This piece closes the rear of a servo motor over its encoder and carries the encoder's receptacle; 20,000 are needed a year. Take the joint face on the motor's neck as z = 0, with z rearward on the axis and y toward the connectors. The neck offers a spigot of 75.75 mm, 5 mm long, with a greased 1.5 mm O-ring in a groove with a 73.3 mm root, and M3 threads at radius 47.5 mm at 60, 150, 240 and 330 degrees from x. The receptacle faces +y at x = -13, z = 13.5, and its gasket seats 45 mm from the axis. It has a 24 mm square flange, M2.5 screws on an 18 mm square that need 4 mm of thread, and a 13.6 mm tail. The encoder reaches z = 21 and its wires a radius of 34.5 mm, while room behind ends at z = 42. Coolant splashes it, and the joint must hold IP67.

The cover has to seal, clear the encoder and hold a receptacle that faces sideways. One A380 die casting does all three at this volume, with a slide forming the receptacle's hole. Outside faces have 1 degree of draft and the inside 2.

The mouth is turned to 75.8 mm, 0.05 over the spigot, for 5.4 mm, with a cone at its edge that leads it over the O-ring. The floor lies at z = 23, 2 mm behind the encoder, and is 2.5 mm thick, so the cover ends at 25.5. The side walls are a little over 2 mm; a thicker band round the mouth makes up for the metal that the bore takes.

Four ears, 5 mm thick, take the M3 screws outside the seal. The receptacle's pad is milled flat at 45 mm and blends into the drum with 3 mm radii. Its M2.5 threads are blind, 4.8 mm deep. About 1.3 mm of metal stays under the drill points nearest the bore, so no screw opens a leak. Paint protects the outside.

The part in build123d (millimetres):

```python
"""Encoder cover."""

import functools
import math
from build123d import *

DRAFT = 1  # outside faces
CORE_DRAFT = 2.5  # the receptacle's hole; the room inside has 2
STOCK = 0.7
SQUARE = 130
HALF = SQUARE / 2
NECK_D = 81
NECK_SPIGOT_D = 75.8
NECK_SPIGOT_L = 5
EAR_RADIUS, EAR_ANGLE, EAR_TIP = 47.5, 60, 3.8
EAR_ROOT, EAR_PEAK, EAR_BASE = 34.5, 54, 26  # the triangle whose tip is rounded
COVER_D, COVER_L, COVER_EDGE, EAR_T = 79, 25.5, 2, 5
COVER_WALL = 2.5
PAD_X, PAD_W, PAD_TOP, SIGNAL_Z = -13, 24, 45, 13.5
PAD_BLEND = 3
SIGNAL_HOLE_D = 14.6
SIGNAL_SCREW = 2.5
SIGNAL_HOLES = 18
M3_HOLE = 3.4
PITCH = {2: 0.4, 2.5: 0.45, 3: 0.5, 4: 0.7, 5: 0.8, 6: 1}
SIGNAL_TAP = (SIGNAL_SCREW, 4.8, 5.6)
DRILL_POINT = 140
ON_BASE = (Align.CENTER, Align.CENTER, Align.MIN)


def lean(depth, draft=DRAFT):
    return depth * math.tan(math.radians(draft))


def outline(*corners):
    """A face through corners (x, y) or (x, y, radius)."""
    face = Face(Wire.make_polygon([c[:2] for c in corners]))
    for x, y, radius in (c for c in corners if len(c) == 3):
        face = face.fillet_2d(radius, [face.vertices().sort_by_distance((x, y, 0))[0]])
    return face if face.normal_at().Z > 0 else -face


def section(*corners):
    """The half section of a round body, through corners (r, z) or (r, z, radius)."""
    return Plane.XZ * outline(*corners)


def tapped(d, depth, drilled):
    """A blind tapped hole, down from z = 0."""
    core = (d - PITCH[d]) / 2
    point = core / math.tan(math.radians(DRILL_POINT / 2))
    return Solid.revolve(section((0, 0), (d / 2, 0), (d / 2, -depth), (core, -depth), (core, -drilled), (0, -drilled - point)), 360, Axis.Z)


def post(top_d, z0, z1, draft=CORE_DRAFT):
    """A round boss with draft, from its root at z0 to its top at z1."""
    return Solid.revolve(section((0, z0), (top_d / 2 + lean(abs(z1 - z0), draft), z0), (top_d / 2, z1), (0, z1)), 360, Axis.Z)


def on_top(x, y, z):
    """A plane that faces the way of the connectors."""
    return Plane((x, y, z), x_dir=(-1, 0, 0), z_dir=(0, 1, 0))


def ears():
    """The four screw ears that neck and cover share."""
    ear = outline((EAR_ROOT, -EAR_BASE / 2), (EAR_PEAK, 0, EAR_TIP), (EAR_ROOT, EAR_BASE / 2))
    return [Rot(0, 0, EAR_ANGLE + 90 * k) * ear for k in range(4)]


def signal_well():
    """What the cover die's slide forms."""
    return on_top(PAD_X, 0, SIGNAL_Z) * post(SIGNAL_HOLE_D - 0.6, PAD_TOP + 1, COVER_D / 2 - 12)


def cover_room():
    """The inside of the encoder cover as cast: the half section."""
    r, floor = NECK_SPIGOT_D / 2 - 0.4, COVER_L - COVER_WALL
    return section((0, -STOCK), (r, -STOCK), (r - lean(floor, 2), floor, 1.2), (0, floor))


@functools.cache
def cover_casting():
    rim, r, top = NECK_D / 2, COVER_D / 2, PAD_TOP + STOCK
    with BuildPart() as casting:
        with BuildSketch(Plane.XY.offset(-STOCK)) as pad:
            with Locations((PAD_X, top + lean(COVER_L / 2))):
                Rectangle(PAD_W + 2 * lean(COVER_L), PAD_W, align=(Align.CENTER, Align.MAX))
        extrude(amount=COVER_L + STOCK, taper=DRAFT)
        with BuildSketch(Plane.XY.offset(-STOCK)) as plan:  # the drum blends into the connector's pad
            Circle(r + lean(EAR_T + STOCK))
            add(pad.sketch_local)
            fillet(plan.vertices().filter_by_position(Axis.Y, 1, PAD_TOP), PAD_BLEND)
        drum = extrude(amount=COVER_L + STOCK, taper=DRAFT, mode=Mode.PRIVATE)
        add(drum.fillet(COVER_EDGE, drum.edges().group_by(Axis.Z)[-1]))
        revolve(section((0, -STOCK), (rim, -STOCK), (rim - lean(EAR_T), EAR_T), (r - 0.5, EAR_T + 1.4), (0, EAR_T + 1.4)), Axis.Z)
        extrude([Pos(0, 0, -STOCK) * ear for ear in ears()], amount=EAR_T + STOCK, taper=DRAFT)
        revolve(cover_room(), Axis.Z, mode=Mode.SUBTRACT)
        add(signal_well(), mode=Mode.SUBTRACT)
    return casting.part


r, deep = NECK_SPIGOT_D / 2, NECK_SPIGOT_L + 0.4
with BuildPart() as cover:
    add(cover_casting())
    revolve(section((0, -2), (HALF, -2), (HALF, 0), (r + 0.5, 0), (r, 1), (r, deep), (0, deep)), Axis.Z, mode=Mode.SUBTRACT)
    with PolarLocations(EAR_RADIUS, 4, EAR_ANGLE):
        Hole(M3_HOLE / 2)
    with Locations(on_top(PAD_X, PAD_TOP, SIGNAL_Z)):
        Box(2 * PAD_W, 2 * PAD_W, 3 * STOCK, align=ON_BASE, mode=Mode.SUBTRACT)
        with GridLocations(SIGNAL_HOLES, SIGNAL_HOLES, 2, 2):
            add(tapped(*SIGNAL_TAP), mode=Mode.SUBTRACT)

result = cover.part
```
